In a swivelling caster, an upright stem turns in two ball bearings. Something must stand between their inner rings and stop them from being driven together, yet it must not load the balls at rest.

- Stem: 16.99 mm diameter, slid in from below.
- Bearings: 17 × 35 × 10 mm. Their facing sides are 25 mm apart, set by the housing. The inner rings measure 22.8 mm outside.
- The housing's bore between the bearings is 29 mm.
- Worst axial shock: 660 N.
- The space is closed and greased.
- 400 a year, two per robot.

Length is what matters here. At exactly 25 mm, any error upward would push the inner rings apart and preload the balls. I make the spacer 24.9 mm, so it carries nothing until a shock closes the last 0.1 mm.

The bore of 17.5 mm slides freely over the stem, and the outside of 21 mm stays within the inner rings' faces, clear of the bearing seals. That leaves 58 mm² at the chamfered end: the full 660 N would press it with only 11 MPa. Aluminium 6061 is therefore enough and turns quickly from bar. The part is parted off and faced to length, and a 0.5 mm chamfer breaks the edge at one end of the bore.

The model, in CadQuery:

```python
"""Stem spacer. Between the inner rings, and a little shorter than their gap, so that it never loads the balls."""

import cadquery as cq

AXLE_BEARING_W = 10
STEM_STACK = 45
STEM_SPACER = (17.5, 21, STEM_STACK - 2 * AXLE_BEARING_W - 0.1)
LEAD_IN = 0.5

bore, r = STEM_SPACER[0] / 2, STEM_SPACER[1] / 2
spacer = (
    cq.Workplane("XY")
    .circle(r)
    .circle(bore)
    .extrude(STEM_SPACER[2])
    .faces(">Z")
    .edges(cq.selectors.RadiusNthSelector(-1))
    .chamfer(0.3)
    .faces(">Z")
    .edges(cq.selectors.RadiusNthSelector(0))
    .chamfer(LEAD_IN)
)

result = spacer
```
